Design the carriage of a small upright module that carries a pen or a 2 kg tool. It hangs from its ball nut and must be free to rise 13 mm off it. Yearly need: 200.

x points up from the slider's middle, z out from the module's back.
- **Guide blocks:** 20 wide, at x = -20.5 and 9, tops at z = 14, M3 at 10 x 15.
- **Screw and nut:** 8 mm screw at z = 27. Nut body 16 x 20; flange 30 across, 5 thick and cut to 20 wide in y, its back at x = 38 when hanging. Four 3 mm shoulder screws with M2 ends, at y = ±6, z = 27 ± 10.4.
- **Body walls:** inner faces y = ±12, tops z = 29. **Cover:** skirts end at z = 37.5, inside top at 46.5.
- **Brake round the screw:** 22 across, reaching x = -36 at the lowest position.
- **Buffers:** 6 across, y = ±15.5, z = 33, met at x = -43.
- **Yoke:** M2.5 at x = -12.5 and 25, y = ±25.5.
- **Sensor flag:** M2.5 at x = ±4, y = -24.8.

The drive pulls with up to 108 N, and people may lean on the yoke with 150 N.

The nut's travel shapes this part. Hanging, the flange stands 13 mm above the carriage's top face at x = 25. The nut's body slides in a 16.5 mm bore through a wall 7 mm thick, which also holds the four M2 threads. If someone leans down on the slide they share 150 N, 38 N each.

When the slide rises, the nut's lower end comes down to x = 5. A pocket from x = 0 to 18 gives it room, and lets a key reach the upper block's screws. A notch 28 mm wide takes the flange.

The brake would block a full-width carriage at the bottom. The core therefore ends at x = -30, 6 mm above it. Two horns go on past the brake to the buffers, each 6 mm wide and 1.5 mm clear of it.

Wings 6.5 mm thick leave between wall and skirt with 1 mm on each side. I mill it all from a 6061 block, with 3.5 mm radii in the pockets' corners.

CAD program (build123d, mm):

```python
"""Z carriage. Two horns reach past the brake to the buffers."""

import math
from types import SimpleNamespace as Sizes
from build123d import *

UP = (0, 0, 1)
PX = (1, 0, 0)
PY = (0, 1, 0)
CUT = Mode.SUBTRACT


def both(v):
    return -v, v


def grid(xs, ys, zs):
    """Every point with one of these x, y and z."""
    xs, ys, zs = (v if isinstance(v, (list, tuple, range)) else [v] for v in (xs, ys, zs))
    return [(x, y, z) for x in xs for y in ys for z in zs]


def row(count, pitch):
    return [(k - (count - 1) / 2) * pitch for k in range(count)]


PITCH = {2: 0.4, 2.5: 0.45, 3: 0.5, 4: 0.7, 5: 0.8}
CLEAR = {2.5: 2.9, 3: 3.4, 4: 4.5, 5: 5.5}
SHOULDER_SCREW = Sizes(d=3, thread=2, deep=4, head=(5, 2, 2))
LEAD_IN = 0.4
RAIL_9 = Sizes(w=9, h=6.5, waist=7.4, pitch=20, sink=3.5, screw=8, top=10, gap=2, block=(28.9, 20), steel=18.9, holes=(10, 15), deep=3, kn=1.86, kg_m=0.38, grams=16)
BEARING_706 = Sizes(name="706", bore=6, inner=9.5, d=17, w=6)
SCREW_8 = Sizes(d=8, lead=5, bearing=BEARING_706, fine=0.75, seat=14, spacer=4, lock=(12, 14.5, 5), end=5, lip=14, nut_d=16, nut_l=20, flange_d=30, flange_t=5,
                flats=(20, 30), circle=24, angles=(60, 120, 240, 300), bolt=3, bolt_l=12)
NUT_PLAY = 0.5  # round a ball nut, so that it finds the screw's axis
SMALL_BUFFER = Sizes(name="Small buffer", d=6, out=7)
HANGER = Sizes(lift=13, notch=14, room=12.5, window=9)
SERVO_38 = Sizes(name="Small", watts=100, torque=(0.32, 0.95), grams=470, frame=38, pilot=30, circle=45, bolt=3, bolt_l=12, shaft=(8, 25), flange=6, case=62, cap=26,
                 coupling=(19, 20), clamp=(2.5, 6), housing=45, outer=20, inner=14, above=14, below=19, floor=14.5, plate=(42, 10), throat=24, plate_screws=9.5)
END_T = 10
COVER_T = 1.5
COVER_GAP = 0.7
HOLD_PITCH = 50
WING_R = 3.5
SPOT_FACE = 0.3  # the hold-down screws' counterbores go so far into the flange's lower step, so that each head bears all round
YOKE_DOWEL = 12
FLAG = Sizes(t=0.6, length=14, blade=8, leg=6.5, screws=both(4), out=4)  # its blade passes over the heads of the sensors' screws


def module(**sizes):
    """A module's sizes, with those that follow from them."""
    m = Sizes(**sizes)
    rail, screw, servo = m.rail, m.screw, m.servo
    m.half = m.length / 2
    m.tail = m.travel / 2 + m.buffer.out - m.half  # where the carriage meets its buffers
    m.head = -m.tail - screw.flange_t  # the back of the nut's flange
    m.face = m.head - m.lift  # the carriage's other end
    m.boss = m.head - screw.nut_l
    m.boss_top = m.axis + 15
    m.block_top = m.floor + rail.top
    m.block_seat = m.block_top + m.block_screw - rail.deep + 0.5
    m.block_screws = grid([b + x for b in m.blocks for x in both(rail.holes[0] / 2)], both(rail.holes[1] / 2), m.block_seat)
    m.wing_dowels = [(side * YOKE_DOWEL, -side * m.yoke_screws[1][1]) for side in both(1)]  # under the yoke
    m.yoke_dowels = [(x, -y) for x, y in m.wing_dowels]  # on top of it
    m.dowel_slot, m.dowel_hole = grid(m.base_dowels, 0, m.floor)  # the round hole is the one nearer the motor
    m.rail_screws = row(int((m.length - 14) // rail.pitch) + 1, rail.pitch)
    m.hold_x = row(int((m.length - 40) // HOLD_PITCH) + 1, HOLD_PITCH)
    m.low_step = m.flange - m.hold - 0.5
    m.hold_seat = m.low_step - SPOT_FACE
    m.crown, m.neck = m.height - COVER_T, m.cover / 2 - COVER_T - 0.3  # an end plate under the cover
    m.arch = (m.cover / 2 + COVER_GAP, m.height + COVER_GAP)  # the yoke round the cover
    m.nut_screws = [(screw.circle / 2 * math.cos(math.radians(a)), screw.circle / 2 * math.sin(math.radians(a))) for a in screw.angles]
    m.cheek = (servo.outer + servo.inner) / 2  # middle of the housing's walls
    m.window = (END_T + servo.housing) / 2
    m.motor_at = servo.housing + servo.plate[1]
    return m


Z = module(name="Z", length=160, width=44, height=48, cover=44, skirt=37.5, step=37, lines=13, cover_screws=16.5, travel=60, drawn=-11,
           floor=4, flange=15, ledge=20, wall=(12, 15), wall_top=29, hold=3, hold_y=18.5, end_screws=((16,), 12), upper_screws=[], bracket_screw=35, dowel=(16, 4),
           axis=27, rail=RAIL_9, screw=SCREW_8, servo=SERVO_38, leads=180, buffer=SMALL_BUFFER, buffers=((both(15.5), 33), (0, 40)),
           slider=60, wing=29, wing_z=(30, 36.5), core=11.3, horn=18.5, heel=14, lift=HANGER.lift, blocks=(-20.5, 9), yoke=56, relief=0, yoke_bolt=2.5, yoke_screws=((-12.5, 25), both(25.5)),
           sensors=both(32), sensor_y=-20.8, flag=0, block_screw=6, hold_screw=16, base_dowels=both(60))


def facing(point, way):
    """A place whose z points along way."""
    return Plane(point, x_dir=PY if way[0] else PX, z_dir=way).location


def block(xs, ys, zs, mode=Mode.ADD):
    with Locations((min(xs), min(ys), min(zs))):
        Box(*(max(v) - min(v) for v in (xs, ys, zs)), align=Align.MIN, mode=mode)


def sketch(corners, plane=Plane.XY):
    """An outline through corners (u, v) or (u, v, radius)."""
    with BuildSketch(plane) as drawn:
        Polygon(*[c[:2] for c in corners], align=None)
        for u, v, *radius in corners:
            if radius:
                fillet(drawn.vertices().sort_by_distance((u, v, 0))[0], radius[0])
    return drawn.sketch


def prism(corners, span, plane=Plane.XY, mode=Mode.ADD):
    extrude(sketch(corners, plane.offset(min(span))), max(span) - min(span), dir=plane.z_dir, mode=mode)


def oblong(us, vs, *radius):
    return [(us[0], vs[0], *radius), (us[1], vs[0], *radius), (us[1], vs[1], *radius), (us[0], vs[1], *radius)]


def drilled(points, way, d, depth):
    """Holes in the face that looks along way."""
    with Locations(*[facing(p, way) for p in points]):
        Cylinder(d / 2, depth, align=(Align.CENTER, Align.CENTER, Align.MAX), mode=CUT)


def countersunk(points, way, d, mouth):
    with Locations(*[facing(p, way) for p in points]):
        Cone(d / 2, mouth / 2, (mouth - d) / 2, align=(Align.CENTER, Align.CENTER, Align.MAX), mode=CUT)


def bored(point, way, d, depth):
    """A seat with its lead-in."""
    drilled([point], way, d, depth)
    countersunk([point], way, d, d + 2 * LEAD_IN)


def tapped(points, way, size, depth):
    """Blind threads, drilled three pitches deeper."""
    drilled(points, way, size, depth)
    drilled(points, way, size - PITCH[size], depth + 3 * PITCH[size])


def flag_screws(m, z):
    return grid([m.flag + x for x in FLAG.screws], m.sensor_y - FLAG.out, z)


def nut_screws(m, x):
    return [(x, y, m.axis + z) for y, z in m.nut_screws]


def wing_outline(m):
    a = m.slider / 2
    side = [(m.tail, m.horn), (-a, m.horn, WING_R), (-a, m.wing), (a, m.wing)]
    return [(x, -y, *r) for x, y, *r in side] + side[::-1]


def screw_channel(m):
    r = m.screw.d / 2
    return (m.tail, m.boss), both(r + 2), (m.axis - r - 1, m.wing_z[1])


def carriage_body(m, tail):
    """Rides on the two blocks and takes the nut."""
    screw, top = m.screw, m.wing_z[1]
    block((tail, m.face), both(m.core), (m.heel, top))
    prism(wing_outline(m), m.wing_z)
    block((m.boss, m.face), both(m.core), (top, m.boss_top))
    block(*screw_channel(m), CUT)
    bored((m.face, 0, m.axis), PX, screw.nut_d + NUT_PLAY, m.face - m.boss + WING_R)
    drilled(m.block_screws, UP, CLEAR[3], top)
    drilled(grid(*m.yoke_screws, top), UP, m.yoke_bolt, top)
    drilled(flag_screws(m, top), UP, 2.5, top)


def z_carriage_rooms():
    """Between the horns for the brake, over the upper block for its screws, and before the boss for the nut's flange: length, width and floor of each."""
    h, (low, high), past = HANGER, Z.blocks, 2 * WING_R
    return [((Z.tail - past, low + h.window), both(h.room), Z.block_seat), ((high - h.window, high + h.window), both(h.room), Z.block_seat),
            ((Z.face, Z.head + past), both(h.notch), Z.wing_z[0] - 0.3)]


with BuildPart() as carriage:
    carriage_body(Z, -Z.slider / 2)
    for xs, ys, floor in z_carriage_rooms():
        prism(oblong(xs, ys, WING_R), (floor, Z.boss_top), mode=CUT)
    tapped(nut_screws(Z, Z.face), PX, SHOULDER_SCREW.thread, SHOULDER_SCREW.deep + 0.7)

result = carriage.part
```
